- Holds two magnet yokes apart in a disk drive and carries a rubber stop for the swinging arm.
- Datum: the inner face of the upper yoke. The lower yoke's inner face is 5.55 mm away.
- Both yokes are 2.28 mm thick with 2.2 mm holes on the post's axis. The upper one must keep the post when handled alone; nothing may stand out of its outer face.
- An M2 screw comes through the lower yoke and enters the post by 2.6 mm.
- The rubber sleeve has a 3.8 mm bore and is 4.95 mm long.
- The magnets pull the yokes together with about 30 N, shared by two posts. The pull is centred 6 mm to one side of the line between them.
- Sealed clean chamber: no rust, no flaking.
- 4,000,000 a year.

The 5.55 mm between shoulder and foot sets the magnet gap, so it is the length that matters. The load is slight: 15 N on the 9.4 mm² left round the thread is under 2 MPa. The pull's 6 mm offset also bends each post with 90 N mm, which adds about 15 MPa there and up to about 80 MPa at the root of the 2.28 mm stud, if the stud takes it all; 430 stainless yields at over 200 MPa.

I cold-head the post from 430 stainless, which needs no plating to stay clean, and four million a year suit heading well. The body is 4 mm in diameter, so the rubber sleeve stretches by 0.2 mm and grips.

At the upper end a knurled stud of 2.28 mm is pressed into the 2.2 mm hole until the shoulder seats. It is 2.18 mm long and stops 0.1 mm short of the yoke's outer face. A small taper at its tip starts it straight.

The foot is tapped M2, 3.3 mm deep, for the screw's 2.6 mm. With the drill's run-on the hole ends about 1.1 mm before the shoulder, so the stud's root stays solid.

The model, in CadQuery:

```python
"""Yoke post. Its knurled stud is pressed into the upper yoke; its foot is tapped for a screw through base and lower yoke.
Drawn upside down: z = 0 is the upper yoke's inner face, the stud points to -z and the foot is at z = SPAN."""

from math import radians, tan
import cadquery as cq

THREADS = {3: (2.5, 0.5), 2: (1.6, 0.4), 1.6: (1.25, 0.35)}  # tap drill, pitch
CLEAR_M2 = 2.2
SLOT = 1.85
YOKE_T, MAGNET_T, COIL_T, AIR_GAP = 2.28, 1.5, SLOT, 0.35  # 0.7 T in the gap, 1.8 T in the yokes, 30 N mm from the coil
SPAN = 2 * (MAGNET_T + AIR_GAP) + COIL_T
YOKE_POST_D = 4
STUD_D = CLEAR_M2 + 0.08
POST_THREAD = 3.3


def turned(*profile):
    """A solid of revolution about z, from (diameter, z) points."""
    return (
        cq.Workplane("XZ")
        .polyline([(d / 2, z) for d, z in profile])
        .close()
        .revolve(360, (0, 0, 0), (0, 1, 0))
    )


def tapped(d, depth, point=140):
    """A blind tapped hole along +z, with the drill's run-on and point."""
    drill, pitch = THREADS[d]
    end = depth + 1.5 * pitch + 0.05
    return turned((0, -0.5), (d, -0.5), (d, depth), (drill, depth), (drill, end), (0, end + drill / 2 / tan(radians(point / 2))))


tip = 0.1 - YOKE_T
post = turned((0, tip), (STUD_D - 0.4, tip), (STUD_D, tip + 0.3), (STUD_D, 0), (YOKE_POST_D, 0), (YOKE_POST_D, SPAN), (0, SPAN))
post = post.cut(tapped(2, POST_THREAD, point=118).rotate((0, 0, 0), (1, 0, 0), 180).translate((0, 0, SPAN)))

result = post
```
